The right crank of a road bicycle takes the foot's force to the chainrings, and also the left crank's torque from the spindle. Datum: the crank axis and the bicycle's middle plane, outward positive.

- Spindle end: a hexagon 27 mm across flats with 5.5 mm corner radii, 0.09 mm oversize, from 37 to 59.5 mm. It is pressed in for good.
- Pedal: 9/16 inch x 20 right-hand thread, 170 mm from the axis, its shoulder at 74 mm.
- Chainrings: four shouldered bolts, M8 x 0.75 with 10 mm shoulders, on a 110 mm circle. The large ring's outer face lies at 49.5 mm.
- The front derailleur's cage reaches out to 56 mm, between radii of 106 and 133 mm. The chain stay's outer face reaches 54 mm at a radius of 185 mm.
- 1,000 N on the pedal, about 62 mm outside its shoulder; 170 Nm from either crank.
- 10,000 a year, for wet roads.

The pedal's force bends the arm and twists it too, so I use 7075-T6 and forge arm, spider and boss in one piece. Only the fits are machined.

The back is flat at 49.5 mm, where the large ring bolts on. From 50 to 130 mm radius it slopes out to 61 mm. At the cage's inner edge that leaves about 1.4 mm, and about 7 mm to the chain stay at the tip.

The arm narrows from 45 mm at the axis to 30 mm at the pedal. There a forged eye, 25 to 27 mm across, surrounds the thread, and a 21 mm spot face seats the pedal's shoulder.

The hexagonal pocket is 23 mm deep, half a millimetre more than the spindle's end, so the spindle's shoulder seats first. Four spider arms carry 170 / 0.055 / 4 = 770 N each. Their threads have 10 mm counterbores that locate the bolts' shoulders.

CAD program (CadQuery, mm):

```python
"""Right crank."""

from math import cos, radians, tan
import cadquery as cq

POINT = tan(radians(31))  # slope of a drill's point
RING_PCD = 110
RING_BOLT = (8, 0.75, 5.5)
RING_SHOULDER = (10, 12)
CRANK_L, CRANK_IN, SPIDER_Z, TIP_Z, PEDAL_Z, CRANK_STEP = 170, 37, 49.5, 61, 74, (50, 130)
PEDAL_D = 14.29  # 9/16 inch x 20
CRANK_ARM = [(-24, 10, 2.5), (-17, 32, 12), (0, 45, 17), (30, 42, 17), (70, 37, 18), (110, 33, 22), (145, 31, 26), (170, 30, 26), (181, 23, 22), (186, 9, 14)]  # x, width, height
SPIDER_ARM = [(0, 46, 15), (25, 38, 14), (45, 30, 13.5), (58, 26, 13.2), (72, 21, 7), (80, 12, 2)]
PEDAL_EYE, PEDAL_SEAT = (27, 25), (21, 1)  # a forged eye, spot-faced for the pedal's shoulder
HEX_AF = 27
HEX_R = 5.5
PRESS_L = 22.5


def ridge(rows):
    """A rounded ridge along x on the cranks' parting, through rows (x, width, height)."""
    sections = [
        cq.Workplane("YZ", origin=(x, 0, SPIDER_Z))
        .spline(
            [(width / 2, -1), (0.35 * width, 0.72 * height), (0, height), (-0.35 * width, 0.72 * height), (-width / 2, -1)],
            tangents=[(-0.1, 1), (-0.1, -1)],
        )
        .close()
        .val()
        for x, width, height in rows
    ]
    return cq.Solid.makeLoft(sections)


def behind_crank():
    """All that lies behind the crank's back, which steps out to clear the chain stay."""
    return (
        cq.Workplane("XZ")
        .polyline([(-100, 10), (220, 10), (220, TIP_Z), (CRANK_STEP[1], TIP_Z), (CRANK_STEP[0], SPIDER_Z), (-100, SPIDER_Z)])
        .close()
        .extrude(100, both=True)
    )


CRANK_BOSS = [(43, CRANK_IN - 1), (44.5, SPIDER_Z)]
PRESS_END = CRANK_IN + PRESS_L + 0.5


def crank_forging():
    top = PEDAL_Z + PEDAL_SEAT[1]
    eye = cq.Solid.makeCone(PEDAL_EYE[0] / 2, PEDAL_EYE[1] / 2, top - TIP_Z + 2, cq.Vector(CRANK_L, 0, TIP_Z - 1))
    spider = cq.Workplane("XY").polarArray(0, 45, 360, 4).eachpoint(ridge(SPIDER_ARM).moved)
    above = cq.Workplane("XY", origin=(0, 0, top)).box(500, 500, 50, centered=(True, True, False))
    (d1, z1), (d2, z2) = CRANK_BOSS
    boss = cq.Solid.makeCone(d1 / 2, d2 / 2, z2 - z1, cq.Vector(0, 0, z1))
    return (
        cq.Workplane(obj=ridge(CRANK_ARM))
        .union(cq.Workplane(obj=eye))
        .union(spider)
        .cut(above)
        .cut(behind_crank())
        .union(cq.Workplane(obj=boss))
    )


def polygon_seat(depth):
    return (
        cq.Workplane("XY")
        .polygon(6, HEX_AF / cos(radians(30)))
        .extrude(depth)
        .edges("|Z")
        .fillet(HEX_R)
        .rotate((0, 0, 0), (0, 0, 1), 30)
    )


def crank(depth):
    inside = cq.Workplane("XY").box(500, 500, CRANK_IN, centered=(True, True, False))
    pedal_face = cq.Workplane("XY", origin=(CRANK_L, 0, PEDAL_Z)).circle(PEDAL_SEAT[0] / 2).extrude(PEDAL_SEAT[1])
    pedal_hole = cq.Workplane("XY", origin=(CRANK_L, 0, TIP_Z - 3)).circle(PEDAL_D / 2).extrude(PEDAL_Z - TIP_Z + 3)
    return (
        crank_forging()
        .cut(inside)
        .cut(polygon_seat(depth))
        .cut(pedal_face)
        .cut(pedal_hole)
    )


def spider_holes():
    """Shouldered, tapped holes. Under a thread the core hole runs on by two and a half pitches."""
    d, pitch, _ = RING_BOLT
    shoulder = RING_SHOULDER[0]
    core, end = d - pitch, 7.5 + 2.5 * pitch
    hole = (
        cq.Workplane("XZ")
        .polyline([
            (0, 0),
            (shoulder / 2, 0),
            (shoulder / 2, 1.5),
            (d / 2, 1.5 + POINT * (shoulder - d) / 2),
            (d / 2, 7.5),
            (core / 2, 7.5),
            (core / 2, end),
            (0, end + POINT * core / 2),
        ])
        .close()
        .revolve(360, (0, 0, 0), (0, 1, 0))
    )
    return (
        cq.Workplane("XY", origin=(0, 0, SPIDER_Z))
        .polarArray(RING_PCD / 2, 45, 360, 4)
        .eachpoint(hole.val().moved)
    )


result = crank(PRESS_END).cut(spider_holes())
```
